A spring cylinder swings between two cast cheeks of a robot's turntable, with one of these pins on each side; that makes 600 a year. Distances are in mm inward from the cheek's outer face.
- Cheek: bore Ø60, 33 thick, with eight M6 threads on a Ø116 circle in a face of Ø139.
- Cylinder: a spherical plain bearing, 40 bore, whose inner ring lies from 37 to 65. The ring must not creep on the pin.
- The cylinder pulls with up to 30 kN, shared equally by the two pins, and swings from −24° to 13°.
- The two pins together must not squeeze the cylinder sideways.
- Pins go in from outside, and must come out the same way for service even when they have seized.

Each pin takes 15 kN at the middle of its bearing, 14.5 mm beyond the step. On Ø40 that is 217 N m, or 35 MPa, so strength leaves plenty in hand. The fits decide the shape.

I turn it from 42CrMo4 bar. Ø60 fills the cheek, and everything further in is thinner, so the pin passes through from outside. The Ø40 seat is ground 0.02 mm over the bearing's bore, and this press fit keeps the ring from creeping. The shoulder stops at 36.5, half a millimetre short of the ring, so the two shoulders can't clamp the cylinder between them. The press fit still could: a second pin forced in would push its ring inward with about 7 kN, and the grip would keep that squeeze on the cylinder. So the pins are cooled in dry ice first, which takes 0.04 mm off the Ø40, and slide in without force.

The head is a Ø136 flange with eight M6 screws in a 6 mm rim, and 12 mm thick in the middle. Two M10×1 threads go through the thick part. Screws in them push on the cheek and jack out a pin that has stuck.

The model, in build123d:

```python
"""Trunnion pin."""

import math
from typing import NamedTuple
from build123d import *

X, Y, Z = Vector(1, 0, 0), Vector(0, 1, 0), Vector(0, 0, 1)
DRILLED = 20  # wider holes are bored
GRIP = 0.02  # interference of pressed bearing rings
PITCH = {3: 0.5, 4: 0.7, 5: 0.8, 6: 1, 8: 1.25, 10: 1.5, 12: 1.75, 16: 2, 20: 2.5, 24: 3}
TAP_DRILL = {3: 2.5, 4: 3.3, 5: 4.2, 6: 5, 8: 6.8, 10: 8.5, 12: 10.2, 16: 14, 20: 17.5, 24: 21}
CLEARANCE = {3: 3.4, 4: 4.5, 5: 5.5, 6: 6.6, 8: 9, 10: 11, 12: 13.5, 16: 17.5, 20: 22}
COUNTERBORE = {5: 9.5, 6: 11, 8: 14, 10: 18, 12: 20, 16: 26, 20: 40}


class Holes(NamedTuple):
    """Like holes, from their mouths along one way."""
    points: list
    along: Vector
    d: float
    depth: float
    tap: int = 0
    thread: float = 0
    pitch: float = 0
    recess: tuple = (0, 0)  # counterbore: across, deep
    countersink: float = 0
    reamed: bool = False
    broken: float = 0  # chamfer at the mouth
    countersunk: float = 0  # chamfer in the floor of the counterbore


class Turned(NamedTuple):
    """A stepped round piece from z = start: each step is (diameter, z of its end); a bore of 0 is solid."""
    start: float
    outside: list
    inside: list = ()
    grooves: tuple = ()  # (root diameter, z from, z to)


def polar(radius, angle):
    return radius * math.cos(math.radians(angle)), radius * math.sin(math.radians(angle))


def ring(count, circle, first=0):
    return [polar(circle / 2, first + 360 * k / count) for k in range(count)]


def on_z(points, z, centre=(0, 0)):
    return [(centre[0] + u, centre[1] + v, z) for u, v in points]


def clear(points, along, screw, depth, sunk=0):
    return Holes(points, along, CLEARANCE[screw], depth, recess=(COUNTERBORE[screw], sunk) if sunk else (0, 0))


def tapped(points, along, screw, thread, depth=0, pitch=0):
    return Holes(points, along, screw - pitch if pitch else TAP_DRILL[screw], depth or thread + 3 * PITCH[screw], screw, thread, pitch or PITCH[screw])


def plug_hole(points, along, depth):
    return tapped(points, along, 10, 12, depth, pitch=1)


def facing(at, way, x=None):
    """A place whose z points along way."""
    return Plane(at, x_dir=x or (Y if abs(way.X) > 0.9 else X), z_dir=way).location


TRUNNION_FACE, TRUNNION_SHANK, TRUNNION_SCREWS = 212, 60, ring(8, 116)  # the first is the distance of the cheek's outer face from the cylinder's middle
ROD_BEARING = (40, 62, 22, 28)  # GE 40: bore, outside, widths of outer and inner ring
SHELL_BOSS = 172
TRUNNION_FLOAT = 0.5  # between a pin's shoulder and its bearing
TRUNNION_SHOULDER = TRUNNION_FACE - SHELL_BOSS - (ROD_BEARING[3] - ROD_BEARING[2]) / 2 - TRUNNION_FLOAT
TRUNNION_CAP, TRUNNION_RIM = 12, 6
TRUNNION_PIN = Turned(-TRUNNION_CAP, [(104, -TRUNNION_RIM), (136, 0), (TRUNNION_SHANK - 0.02, TRUNNION_SHOULDER), (ROD_BEARING[0] + GRIP, TRUNNION_SHOULDER + ROD_BEARING[3] - 1)])
TRUNNION_HOLES = {"ring": clear(on_z(TRUNNION_SCREWS, -TRUNNION_RIM), Z, 6, TRUNNION_RIM), "jack": plug_hole(on_z(ring(2, 76, 90), -TRUNNION_CAP), Z, TRUNNION_CAP)}


def spun(points, rounds=None):
    """A solid of revolution about z through (radius, z); rounds gives radii for the corners by their number."""
    face = Face(Wire.make_polygon([(r, 0, z) for r, z in points]))
    for k, radius in (rounds or {}).items():
        face = face.fillet_2d(radius, [face.vertices().sort_by_distance((points[k][0], 0, points[k][1]))[0]])
    return Solid.revolve(face, 360, Axis.Z)


def hole_cutter(holes):
    points = [(holes.d / 2, holes.depth), (0, holes.depth), (0, -1)]
    mouth = lambda r: [(r + holes.broken + 1, -1), (r, holes.broken)] if holes.broken else [(r, -1)]
    if holes.tap:
        ends = [(holes.tap / 2, holes.thread), (holes.d / 2, holes.thread)] if holes.thread < holes.depth else []
        points[0] = points[0] if ends else (holes.tap / 2, holes.depth)
        return spun([*points, *mouth(holes.tap / 2), *ends])
    if holes.recess[0]:
        r, deep = holes.recess[0] / 2, holes.recess[1]
        floor = [(holes.d / 2 + holes.countersunk, deep), (holes.d / 2, deep + holes.countersunk)] if holes.countersunk else [(holes.d / 2, deep)]
        return spun([*points, *mouth(r), (r, deep), *floor])
    if holes.countersink:
        return spun([*points, (holes.countersink / 2 + 1, -1), (holes.d / 2, (holes.countersink - holes.d) / 2)])
    return spun([*points, *mouth(holes.d / 2)])


def drill(*patterns):
    cutters = [(hole_cutter(holes), holes) for holes in patterns]
    add([cutter.moved(facing(p, holes.along)) for cutter, holes in cutters for p in holes.points], mode=Mode.SUBTRACT)


def contour(steps, start, sign, chamfer=0.5):
    """(radius, z) along the steps, with each outer corner chamfered; sign is 1 outside and -1 in a bore. Drilled bores stay sharp."""
    points, small = [], DRILLED if sign < 0 else 0
    for k, (d, end) in enumerate(steps):
        before, after = (steps[j][0] if 0 <= j < len(steps) else -sign * math.inf for j in (k - 1, k + 1))
        r, broken = d / 2, d / 2 - sign * chamfer
        points += [(broken, start), (r, start + chamfer)] if d > small and sign * (d - before) > 2 * chamfer else [(r, start)]
        points += [(r, end - chamfer), (broken, end)] if d > small and sign * (d - after) > 2 * chamfer else [(r, end)]
        start = end
    return points


def turn(piece):
    """Revolves a stepped piece and sinks its grooves."""
    outside = contour(piece.outside, piece.start, 1)
    inside = contour(piece.inside or [(0, piece.outside[-1][1])], piece.start, -1)
    with BuildSketch(Plane.XZ) as section:
        Polygon(*outside, *inside[::-1], align=None)
        for root, low, high in piece.grooves:
            with Locations((root / 2, low)):
                Rectangle(6, high - low, align=Align.MIN, mode=Mode.SUBTRACT)
    revolve(section.sketch, Axis.Z)


shape = TRUNNION_PIN
holes = TRUNNION_HOLES

with BuildPart() as piece:
    turn(shape)
    if holes:
        drill(*holes.values())

result = piece.part
```
